- Turns a parcel tray through 60° and back: a lever near one end drives it, and two arms lift the tray.
- Datum: the middle between the arms, positions along the shaft in mm.
- Bearings: two, 12 mm bore, 6 wide, inner faces at ±80, to be held from moving inward.
- Arms: 10 wide, from ±45 to ±55, also held from moving inward.
- Lever: 10 wide, from -94 to -104, against a loose spacer on the bearing.
- All three clamp on a 12 mm bore with 4 x 4 x 10 keys, and the keys must line up.
- Torque 13 N·m. The lever's rod pulls with 300 N at -111.5.
- The far end must stay within +90.
- 2,000 a year, in dusty air.

Bearings, arms and lever all have a 12 mm bore, so one plain diameter serves and everything slides on from the ends. That lets me buy ground h6 shafting and leave its surface alone. It is sawn, faced to 195 mm, grooved, keywayed and blackened.

Shoulders would need thicker bar and a lot of turning. Four circlip grooves, 11.5 mm across and 1.1 mm wide, do the same job at ±80 and ±45.

The rod's pull bends the shaft most near the first bearing. At the groove at -80 it is at most 300 × 31.5 = 9.5 N·m, or 63 MPa on 11.5 mm. At a keyway, 2.5 mm deep, I count only a 9.5 mm core: 13 N·m gives 77 MPa in shear. Both places carry both loads. The groove also takes 44 MPa in shear, which makes an equivalent 98 MPa. Of the keyways, that of the arm nearer the lever bends most. With the bearings' middles at ±83, its outer end at -55 takes 300 × 28.5 × 138 / 166 = 7.1 N·m or 84 MPa, which makes 158 MPa. Both are modest for shaft steel. The three keyways are cut along one line, so arms and lever keep their angle.

The model, in FreeCAD:

```python
"""Hinge shaft. z runs along it, from the middle between the arms."""

import FreeCAD as App
import Part
from FreeCAD import Vector

ARM_X = 50
PLATE = 10
SHAFT_D = 12
SPACER_L = 8
KEY_B = 4
KEY_L = 10
KEY_T1 = 2.5
STAND_X = 80
HINGE_BEARING = (12, 24, 6, 15.8)
SHAFT_GROOVE = (11.5, 1.1)  # DIN 471, 12 x 1
LEVER_X = -STAND_X - HINGE_BEARING[2] - SPACER_L  # inner face of the lever, which stops on a spacer
SHOULDERS = (STAND_X, ARM_X - PLATE / 2)  # bearings and arms stop on circlips, so far from the middle
HINGE_ENDS = (LEVER_X - PLATE - 3, STAND_X + 8)


def turned(profile):
    """A solid of revolution from (radius, z) corners."""
    points = [Vector(x, 0, z) for x, z in profile]
    face = Part.Face(Part.makePolygon(points + points[:1]))
    return face.revolve(Vector(0, 0, 0), Vector(0, 0, 1), 360)


def keyway(at):
    """The slot for a key in a shaft that stands along z."""
    x, b, h = SHAFT_D / 2 - KEY_T1, KEY_B / 2, (KEY_L - KEY_B) / 2
    p1, p2 = Vector(x, -b, at - h), Vector(x, -b, at + h)
    p3, p4 = Vector(x, b, at + h), Vector(x, b, at - h)
    outline = Part.Wire([
        Part.LineSegment(p1, p2).toShape(),
        Part.Arc(p2, Vector(x, 0, at + KEY_L / 2), p3).toShape(),
        Part.LineSegment(p3, p4).toShape(),
        Part.Arc(p4, Vector(x, 0, at - KEY_L / 2), p1).toShape(),
    ])
    return Part.Face(outline).extrude(Vector(KEY_B, 0, 0))


HINGE_KEYS = (ARM_X, -ARM_X, LEVER_X - PLATE / 2)

r, (groove, slot), (start, end) = SHAFT_D / 2, SHAFT_GROOVE, HINGE_ENDS
starts = sorted(z for x in SHOULDERS for z in (-x, x - slot))
grooves = [p for z in starts for p in ((r, z), (groove / 2, z), (groove / 2, z + slot), (r, z + slot))]
shaft = turned([(0, start), (r - 0.6, start), (r, start + 0.6), *grooves, (r, end - 0.6), (r - 0.6, end), (0, end)])

result = shaft.cut([keyway(z) for z in HINGE_KEYS])
Part.show(result)
```
